This end cover closes an oil-filled 48 kW motor, holds its drive-end bearing and carries a 33 kg hydraulic pump; torque is 154 N·m, with peaks of 300. Measured outward from the end of the motor's case, which is 290 mm outside, bored 262 mm for 30 mm and has six M6 threads on a 276 mm circle, the 50 × 110 × 27 bearing lies from -17 to +10 mm, the motor's shaft ends at 78 mm, and a coupling of 64 mm diameter runs from 17 to 127 mm. The pump has a 127 mm pilot 7 mm long with its own O-ring, two M16 screws 181 mm apart and a shaft standing 54 mm out of its flange; seawater surrounds everything, oil inside is slightly above its pressure, and one cover is needed a year.

The two shafts set the length: 78 + 54 mm, plus 3 mm so that they never touch, puts the pump's face at 135 mm. The pilot then stops 1 mm short of the coupling.

Oil balances the sea, so walls follow the screws and not the depth. Round the pump the body is 220 mm across, which leaves 11.5 mm outside each M16 thread; these are 40 mm deep, as aluminium needs. A 35 mm flange takes the six M6 screws.

I turn it from 6061 bar. Spigot, O-ring groove and bearing seat share an axis, so the rotor runs true in the case. The bearing sits against a shoulder, and a circlip in a 116.4 mm groove holds it. Behind it a 70 mm opening lets the motor's oil fill the coupling space. Hard anodising protects the outside.

The model, in build123d:

```python
"""Boost bell. z is 0 at the end of the motor's case and rises into the case, so the brief's outward distances are negative here."""

import math
from build123d import *

def sin(degrees):
    return math.sin(math.radians(degrees))


def cos(degrees):
    return math.cos(math.radians(degrees))


def polar(radius, degrees):
    return radius * cos(degrees), radius * sin(degrees)


def bolt_circle(diameter, count, start=45):
    return [polar(diameter / 2, start + 360 * k / count) for k in range(count)]


PITCH = {4: 0.7, 5: 0.8, 6: 1, 8: 1.25, 10: 1.5, 12: 1.75, 16: 2, 20: 2.5}  # ISO metric coarse
CLEAR = {4: 4.5, 5: 5.5, 6: 6.6, 8: 9, 10: 11, 12: 13.5, 16: 17.5, 20: 22}  # ISO 273 clearance holes
LEAD_IN = -0.8  # chamfer at the mouths of the bearing seat and the pilot's bore
SEAT_GRIP = 0.02
CAN_D = 290
CASE_SEAT = 262
SPIGOT_L = 28
BELL_T, BELL_L, BELL_D = 35, 135, 220
CASE_SCREWS = bolt_circle(276, 6, 0)
GROOVE_W = 4.8
GROOVE_DEPTH = 2.7
MOTOR_BEARING = (50, 110, 27)  # 6310: bore, outside, width; it locates the shaft
BEARING_FACE, BEARING_FLOOR = 17, -20  # z of the bearing's inner face, and of the floor behind the bearing
BORE_CLIP = (116.4, 2.8, 8.8, 11, 3.1)
CLIP_PLAY = 0.15
BOOST_PUMP = (127, 181, 16, 235)
DOWN = (Align.CENTER, Align.CENTER, Align.MAX)


def top(z):
    return Plane.XY.offset(z)


def under(z):
    return Plane((0, 0, z), x_dir=(1, 0, 0), z_dir=(0, 0, -1))


def outline(points, plane=Plane.XY):
    """A closed sketch. A third number at a corner is its radius, or its chamfer if negative."""
    turning = sum(a[0] * b[1] - b[0] * a[1] for a, b in zip(points, points[1:] + points[:1]))
    with BuildSketch(plane) as sketch:
        with BuildLine():
            Polyline(*[p[:2] for p in (points if turning > 0 else points[::-1])], close=True)
        make_face()
        for u, v, *size in points:
            if size:
                corner = sketch.vertices().sort_by_distance((u, v, 0))[0]
                fillet(corner, size[0]) if size[0] > 0 else chamfer(corner, -size[0])
    return sketch.sketch


def turned(points, mode=Mode.ADD):
    """Revolves (diameter, z) points about z."""
    revolve(outline([(d / 2, *rest) for d, *rest in points], Plane.XZ), Axis.Z, mode=mode)


def drill(d, depth, points=((0, 0),), face=Plane.XY):
    with Locations(face), Locations(*points):
        Cylinder(d / 2, depth, align=DOWN, mode=Mode.SUBTRACT)


def tap(size, depth, points=((0, 0),), face=Plane.XY):
    """Blind threads, drilled three pitches deeper."""
    drill(size, depth, points, face)
    drill(round(size - PITCH[size] + 0.01, 1), depth + 3 * PITCH[size], points, face)


def spigot(seat):
    """The outline of a lid's spigot with its O-ring groove, from the lid's face inward."""
    d, groove = seat - 0.1, seat - 2 * GROOVE_DEPTH
    return [(d, 0), (d, 10), (groove, 10), (groove, 10 + GROOVE_W), (d, 10 + GROOVE_W), (d, SPIGOT_L, -1.5)]


BEARING_BACK = BEARING_FACE - MOTOR_BEARING[2]


def bearing_pocket():
    seat, groove, past = MOTOR_BEARING[1] - SEAT_GRIP, BORE_CLIP[0], BEARING_FACE + BORE_CLIP[1] + CLIP_PLAY
    return [(seat, SPIGOT_L, LEAD_IN), (seat, past), (groove, past), (groove, BEARING_FACE), (seat, BEARING_FACE), (seat, BEARING_BACK), (MOTOR_BEARING[1] - 16, BEARING_BACK), (MOTOR_BEARING[1] - 16, BEARING_FLOOR)]


pump = BOOST_PUMP

pilot, spacing, bolt, _ = pump
with BuildPart() as bell:
    turned([(pilot, -BELL_L, LEAD_IN), (BELL_D, -BELL_L, -2), (BELL_D, -BELL_T, 5), (CAN_D, -BELL_T, -3), (CAN_D, 0), *spigot(CASE_SEAT), *bearing_pocket(), (70, BEARING_FLOOR), (70, -30), (pilot, -30)])
    drill(CLEAR[6], BELL_T, CASE_SCREWS, top(0))
    tap(bolt, 2.5 * bolt, bolt_circle(spacing, 2, 0), under(-BELL_L))

result = bell.part
```
